- Cover for the live, neutral and earth screws of a mains terminal block, 120 or 230 V. Removing it must need a tool.
- Heights are from the wall that the block is mounted on.
- Block: base 13 mm wide, 10 mm high. Four barriers at 10 mm pitch, 10.5 mm wide, 20 mm high. Screw heads are 7 mm across and reach 13.6 mm; the clamping plates under them measure 8.4 mm across the block.
- Two posts, 42 mm apart and centred on the block, end at 20.5 mm with M3 threads.
- Cables enter from one long side only; the other stays unwired.
- The standard 12 mm test finger must not touch live metal.
- The terminals should be visible. Flame-retardant material, indoors.
- 1,000 a year, without a mould.

Since the two long sides have different jobs, the cover is a channel with one plain leg and one notched leg. It is extruded in clear flame-retardant polycarbonate, 1 mm thick, sawn to 54 mm, drilled for two screws and milled for three wires.

The channel is 11.2 mm wide inside and rests on the posts, so it clears the barriers by 0.35 mm a side and 0.5 mm on top. Both legs are 10.2 mm long and end 0.3 mm above the block's base, which closes the unwired side. On the cable side a notch 6 mm wide and 5.2 mm high is milled into the leg's edge in front of each screw. It reaches 15.5 mm above the wall, just over the screw heads, and leaves the wire 5.5 mm of height. A leg only 5 mm long would leave the same height as one long slot, but with no wire in it that slot fails: the test finger's tip, 4 mm thick and widening at 37 degrees, enters 3.9 mm, and the screw heads start 3.1 mm in. In a notch the tip, which is 8 mm wide the other way, stops 1.4 mm in, 1 mm short of the clamping plates. Turned upright, it meets the 5.5 mm and stops 1.1 mm in. The notches have to be tried with the test finger. A 3 mm cutter leaves their corners round, since polycarbonate cracks easily from sharp ones.

The channel's ends are open, but the outer barriers nearly fill them. The 3.8 mm holes let the M3 screws find the posts if these stand slightly off.

The part in build123d (millimetres):

```python
"""Input cover; z = 0 is its underside on the posts, 20.5 mm above the wall."""

from build123d import *

LOOSE = 3.8
POLE = 10
EAR_OUT = 6
INLET = (68, 42)
INLET_EARS = [(INLET[0] + s * (1.5 * POLE + EAR_OUT), INLET[1]) for s in (-1, 1)]
HOOD_L, HOOD_W, HOOD_T, HOOD_LEG = 54, 11.2, 1, 10.2  # mains cover
NOTCH_W, NOTCH_H, NOTCH_R = 6, 5.2, 1.5  # one for each wire, too narrow for the test finger


def span(x0, y0, x1, y1):
    """Corners of a rectangle, anticlockwise."""
    (x0, x1), (y0, y1) = sorted((x0, x1)), sorted((y0, y1))
    return [(x0, y0), (x1, y0), (x1, y1), (x0, y1)]


with BuildPart() as hood:
    with BuildSketch(Plane.YZ) as section:
        Rectangle(HOOD_W, HOOD_T, align=(Align.CENTER, Align.MIN))
        for side in (-1, 1):
            Polygon(span(side * HOOD_W / 2, HOOD_T, side * (HOOD_W / 2 + HOOD_T), -HOOD_LEG), align=None)
        inside, outside = section.vertices().group_by(Axis.Y)[-2:]
        fillet(inside, 0.6)
        fillet(outside, 0.6 + HOOD_T)
    extrude(amount=HOOD_L / 2, both=True)
    with BuildSketch(Plane.XZ):  # notches, in the leg on the wired side only
        with Locations([(x, -HOOD_LEG) for x in (-POLE, 0, POLE)]):
            RectangleRounded(NOTCH_W, 2 * NOTCH_H, NOTCH_R)
    extrude(amount=HOOD_W, mode=Mode.SUBTRACT)
    with Locations([(y - INLET[0], 0) for y, _ in INLET_EARS]):
        Hole(LOOSE / 2)

result = hood.part
```
